- Job: closes the back of a stainless case round a heated bath, carries the mains inlet and lets warm air out.
- Datum: middle of the panel's outer face, heights from the bench, seen from behind.
- Side walls: inside faces 159.4 mm apart, ending 2 mm short of the outer face. The panel is joined to them permanently.
- Base: top face at 10.8 mm; two M3 screws 50.5 mm either side of centre, 6 mm in from the outer face.
- Tank: centred 73.5 mm in front of the outer face, 156 x 143 mm at the top. Its flange underside is at 194.7 mm and the wall's edge is bedded in silicone below it. The tank floor is at 125 mm, with heat collecting beneath.
- Inlet: IEC 60320 C14, cut-out 27.5 x 32 mm, centred 40 mm to the right at 80 mm; two M3 screws 40 mm apart. The cord is plugged and pulled by hand.
- Earth: an M4 x 10 stud welded to the panel's inner face, 5 mm to the left at 50 mm, takes the wire from the inlet's earth tab and earths the case.
- Fingers and drips must stay out.
- Yearly need: 20,000.

The panel is stamped from 0.8 mm 304 and folded, which suits a wet bench and a permanent welded joint. It is 159.4 mm wide, so it slides between the side walls. Its 12 mm flanges overlap them by 10 mm, enough for a row of spot welds.

A 10 mm sill along the bottom takes two M3 weld nuts in 4.5 mm holes and seats the base. The top edge stops at 194.2 mm, leaving 0.5 mm for silicone under the tank's flange.

Four louvres, 60 mm long, sit at 110 to 143 mm, either side of the tank floor's level, where the warm air gathers. They open downwards with 1.7 mm clear, so drips run past and fingers stay out. The lowest starts above the inlet's cut-out, which has 2 mm corners and 3.4 mm screw holes beside it. The earth stud is welded to the flat sheet below the louvres and needs no hole; it is not in the model.

The model, in CadQuery:

```python
"""Rear panel.

The origin is the middle of the case, at bench level; the panel's outer face lies on y = 73.5.
Seen from behind, right is -x.
"""

import cadquery as cq

SIDES = (-1, 1)
SHEET, BEND_R = 0.8, 0.8
CASE_W, CASE_D = 161, 147
FOOT_H = 10
CASE_Z, CASE_TOP = FOOT_H + SHEET, 194.2
RELIEF = 2  # corner notch where two bends meet
SILL = 10  # inward flange round the open bottom
LAP = 12  # spot welded seam of the rear panel
REAR_W = CASE_W - 2 * SHEET
M3_HOLE = 3.4
WELD_NUT_HOLE = 4.5
LOUVRE_L, LOUVRE_W, LOUVRE_H = 60, 7, 2.5
OUTLET_ZS = [110 + 11 * i for i in range(4)]  # high in the rear
SCREW_X, SCREW_IN = 50.5, 6
INLET_AT = (-40, 80)
INLET_CUT_W = 27.5
INLET_CUT_H = 32
INLET_CUT_R = 2
INLET_SCREWS = [(INLET_AT[0] + s * 20, INLET_AT[1]) for s in SIDES]


def lap_block(width, depth, radius):
    """A block from the front of the laps toward the rear, its rear corners rounded."""
    return (
        cq.Workplane("XY", origin=(0, CASE_D / 2 - LAP, CASE_Z + RELIEF))
        .center(0, depth / 2)
        .rect(width, depth)
        .extrude(CASE_TOP - CASE_Z - RELIEF)
        .edges("|Z")
        .edges(">Y")
        .fillet(radius)
    )


def sill(wall):
    """The mitred bottom flange of a wall whose outside lies on y = 0; it points to +y."""
    half, bend = wall / 2 - RELIEF, BEND_R + SHEET
    outline = (
        cq.Workplane("XY")
        .polyline([(-half, 0), (half, 0), (half, bend), (half - SILL + bend, SILL), (SILL - bend - half, SILL), (-half, bend)])
        .close()
        .extrude(RELIEF)
    )
    holes = (
        cq.Workplane("XY")
        .pushPoints([(s * SCREW_X, SCREW_IN) for s in SIDES])
        .circle(WELD_NUT_HOLE / 2)
        .extrude(RELIEF)
    )
    return (
        cq.Workplane("YZ")
        .moveTo(0, RELIEF)
        .lineTo(0, bend)
        .tangentArcPoint((bend, 0), relative=False)
        .lineTo(SILL, 0)
        .lineTo(SILL, SHEET)
        .lineTo(bend, SHEET)
        .tangentArcPoint((SHEET, bend), relative=False)
        .lineTo(SHEET, RELIEF)
        .close()
        .extrude(half, both=True)
        .intersect(outline)
        .cut(holes)
    )


def louvre_hood():
    """The wedge under a louvre on y = 0, open toward -z."""
    ends = (
        cq.Workplane("XY")
        .polyline([
            (-LOUVRE_L / 2, 0),
            (LOUVRE_L / 2, 0),
            (LOUVRE_L / 2 - LOUVRE_H, LOUVRE_H),
            (LOUVRE_H - LOUVRE_L / 2, LOUVRE_H),
        ])
        .close()
        .extrude(LOUVRE_W, both=True)
    )
    return (
        cq.Workplane("YZ")
        .polyline([(0, -LOUVRE_W / 2), (0, LOUVRE_W / 2), (LOUVRE_H, -LOUVRE_W / 2)])
        .close()
        .extrude(LOUVRE_L / 2, both=True)
        .intersect(ends)
    )


rear_sill, hood = sill(REAR_W), louvre_hood()
panel = (
    lap_block(REAR_W, LAP, BEND_R + SHEET)
    .cut(lap_block(REAR_W - 2 * SHEET, LAP - SHEET, BEND_R))
    .union(rear_sill.rotate((0, 0, 0), (0, 0, 1), 180).translate((0, CASE_D / 2, CASE_Z)))
)
for z in OUTLET_ZS:
    panel = panel.union(hood.translate((0, CASE_D / 2, z)))
    panel = panel.cut(hood.translate((0, CASE_D / 2 - SHEET, z)))

rear = cq.Workplane("XZ", origin=(0, CASE_D / 2, 0))
inlet = (
    rear.center(*INLET_AT)
    .rect(INLET_CUT_W, INLET_CUT_H)
    .extrude(SHEET)
    .edges("|Y")
    .fillet(INLET_CUT_R)
)
inlet_screws = (
    cq.Workplane("XZ", origin=(0, CASE_D / 2, 0))
    .pushPoints(INLET_SCREWS)
    .circle(M3_HOLE / 2)
    .extrude(SHEET)
)

result = panel.cut(inlet).cut(inlet_screws)
```
